Background: a bank of five upright UV lamps, about 10 kg in all, hangs on the side of a robot's slotted frame. This is its back.

Datum: the crossing of post and top rail centrelines on the frame's outer face; x forward, z up.
- Post and rail are 40 mm wide and take M8 slot nuts.
- A 6 mm corner plate lies on the joint. Its legs run from -20 to 100 forward and down. M8 heads, 14 mm wide and 4.4 mm high, stand on it at the corner and 40 and 80 mm along each leg.
- Three lamp shelves, 25 mm thick, are centred at z = -1,199.5, -549.5 and 50.5. They are screwed on from behind at x = -2.5 and 367.5.
- Two reflectors are screwed to the front. Their earth studs point back at x = 182.5, z = -928 and -372.
- Lamp leads pass through above the top shelf.
- The next bank starts at x = 400.5.

10 a year, indoors.

Shelves and reflectors need many small screws in places that may change, so I choose 15 mm plywood, routed to shape. It takes wood screws without nuts and needs no tooling.

The panel is 434 mm wide and 1,322 mm high, ending 1 mm short of the next bank. Four M8 holes follow the post and two the rail. Six countersunk holes at the back take the shelf screws.

The corner plate would hold the panel off the frame. A recess 6.5 mm deep, 3 mm larger all round, swallows it, and five 18 mm holes clear the screw heads.

Two large windows, 314 x 365 and 296 x 276 mm, give the earth studs room and save about 2 kg. At least 60 mm of wood stays at each side, and the post bolts sit in the rear strip. Four 14 mm holes above the top shelf pass the leads. Small holes serve the reflectors, a splice strip and cable ties, and the back has a groove 290 mm long, 4 mm wide and 4 mm deep.

The model, in FreeCAD:

```python
"""Rear lamp panel. The origin is the middle of its lower edge, on the back; x runs rearward, y up, z toward the lamps.
The brief's datum lies at x = 182.5, y = 1212."""

import FreeCAD as App
import Part
from FreeCAD import Vector

BOTH = (-1, 1)
CLEAR = {3: 3.4, 4: 4.5, 5: 5.5, 6: 6.6, 8: 9}
PROFILE = 40
POST_Y = 400
FRAME_TOP = 1910
TOP_RAIL_Z = FRAME_TOP - PROFILE / 2
GUSSET_OUTLINE = [(x * PROFILE, y * PROFILE) for x, y in ((-0.5, -0.5), (2.5, -0.5), (2.5, 0.5), (0.5, 2.5), (-0.5, 2.5))]
GUSSET_HOLES = [(x * PROFILE, y * PROFILE) for x, y in ((0, 0), (1, 0), (2, 0), (0, 1), (0, 2))]
SEAM = 0.5
PANEL_W, PANEL_T = 435, 15
LEDGE_T = 25
LEDGE_SCREW_X = 185
TUBE_PITCH = 74
TUBES = 5
TUBE_X = [(k - (TUBES - 1) / 2) * TUBE_PITCH for k in range(TUBES)]
LEAD_WAYS, LEAD_WAY_D = [(x + TUBE_PITCH / 2, 11) for x in TUBE_X[:-1]], 14  # through the ledges, in line with the ridges of the reflectors
POST_ON_PANEL = POST_Y - PANEL_W / 2
LEDGE_ROWS = (0, 650, 1250)  # the end ledges of both banks lie a stock lamp apart
LEAD_HOLES_Y = LEDGE_ROWS[-1] + LEDGE_T + 22  # the leads of the rear bank go through its panel and stay below its top
BANKS = {
    "rear": dict(side=-1, z=678, height=1322, windows=[(0, 314, 214, 579), (0, 296, 816, 1092)], bolts=(72, 420, 770, 1060), ties=(597, 1093, 1103)),
    "front": dict(side=1, z=372, height=1363, windows=[(15, 290, 208, 597), (35, 240, 758, 957)], bolts=(72, 460, 850, 1200), ties=(908, 1288)),
}  # a window: middle, width, lower edge, upper edge
RAIL_BOLTS_X, KERF_SLOT = (-20, -160), (0, 290, 730, 4)  # on the rear panel
TIE_HOLE = 6
TIE_BAND = (4.8, 1.2)
PILOT = 2.5
REFLECTOR_L = 520
REFLECTOR_ROWS = (124, 680)
REFLECTOR_END = 15
SPLICE_Z = 975
SPLICE_HOLES = [(s * 20, y) for s in BOTH for y in (-250, 0, 250)]
CLIP_HOLES = [(20, -25), (20, 270)]


def drilled(points, d):
    """Round holes through the panel, as solids to cut."""
    return [Part.makeCylinder(d / 2, PANEL_T + 2, Vector(x, y, -1)) for x, y in points]


def rounded(solid, r):
    """The solid with its upright edges rounded."""
    return solid.makeFillet(r, [e for e in solid.Edges if e.BoundBox.ZLength > 1])


REFLECTOR_HOLES = [(s * TUBE_PITCH, z) for s in BOTH for z in (REFLECTOR_END, REFLECTOR_L - REFLECTOR_END)]


def panel_holes(name):
    """The holes of a lamp panel by their use."""
    bank = BANKS[name]
    s, z = bank["side"], bank["z"]
    return {
        "post": [(-s * POST_ON_PANEL, y) for y in bank["bolts"]],
        "rail": [(x, TOP_RAIL_Z - z) for x in RAIL_BOLTS_X if z + bank["height"] > FRAME_TOP],
        "ledge": [(e * LEDGE_SCREW_X, y + LEDGE_T / 2) for y in LEDGE_ROWS for e in BOTH],
        "reflector": [(x, row + y) for row in REFLECTOR_ROWS for x, y in REFLECTOR_HOLES],
        "splice": [(s * PANEL_W / 2 - x, SPLICE_Z + y - z) for x, y in SPLICE_HOLES + CLIP_HOLES if x * s > 0],
        "tie": [(-s * (POST_ON_PANEL - (PROFILE + TIE_BAND[1]) / 2), y) for y in bank["ties"]],
    }


def lamp_panel(name):
    bank, holes = BANKS[name], panel_holes(name)
    width = PANEL_W - 2 * SEAM
    panel = Part.makeBox(width, bank["height"], PANEL_T, Vector(-width / 2, 0, 0))
    cuts = []
    for x, w, low, high in bank["windows"]:
        cuts.append(rounded(Part.makeBox(w, high - low, PANEL_T + 2, Vector(x - w / 2, low, -1)), 6))
    cuts += drilled(holes["post"] + holes["rail"], CLEAR[8])
    cuts += drilled(holes["reflector"] + holes["splice"], PILOT)
    cuts += drilled(holes["tie"], TIE_HOLE)
    cuts += drilled(holes["ledge"], CLEAR[4])
    panel = panel.cut(cuts)
    # 90 degree countersinks on the back
    return panel.cut([Part.makeCone(4, 0, 4, Vector(x, y, 0)) for x, y in holes["ledge"]])


GUSSET_ON_PANEL = (POST_ON_PANEL, TOP_RAIL_Z - BANKS["rear"]["z"])
GUSSET_POCKET, GUSSET_HEAD_HOLE = 6.5, 18
LEAD_HOLES = [(x, LEAD_HOLES_Y) for x, _ in LEAD_WAYS]


def gusset_pocket():
    points = [Vector(GUSSET_ON_PANEL[0] - x, GUSSET_ON_PANEL[1] - y, 0) for x, y in GUSSET_OUTLINE]
    outline = Part.Face(Part.makePolygon(points + points[:1]))
    pocket = outline.makeOffset2D(3, join=2).Faces[0]  # sharp corners
    return rounded(pocket.extrude(Vector(0, 0, GUSSET_POCKET)), 6)


def slot(x, y, w, h, depth):
    """A slot with round ends, w long overall and h wide."""
    a, r = w / 2 - h / 2, h / 2
    wire = Part.Wire([
        Part.LineSegment(Vector(x - a, y - r, 0), Vector(x + a, y - r, 0)).toShape(),
        Part.Arc(Vector(x + a, y - r, 0), Vector(x + a + r, y, 0), Vector(x + a, y + r, 0)).toShape(),
        Part.LineSegment(Vector(x + a, y + r, 0), Vector(x - a, y + r, 0)).toShape(),
        Part.Arc(Vector(x - a, y + r, 0), Vector(x - a - r, y, 0), Vector(x - a, y - r, 0)).toShape(),
    ])
    return Part.Face(wire).extrude(Vector(0, 0, depth))


x, w, y, h = KERF_SLOT
panel = lamp_panel("rear")
panel = panel.cut(gusset_pocket())
panel = panel.cut(drilled([(GUSSET_ON_PANEL[0] - a, GUSSET_ON_PANEL[1] - b) for a, b in GUSSET_HOLES], GUSSET_HEAD_HOLE))
panel = panel.cut(drilled(LEAD_HOLES, LEAD_WAY_D))
panel = panel.cut(slot(x, y, w, h, h))

result = panel
Part.show(result)
```
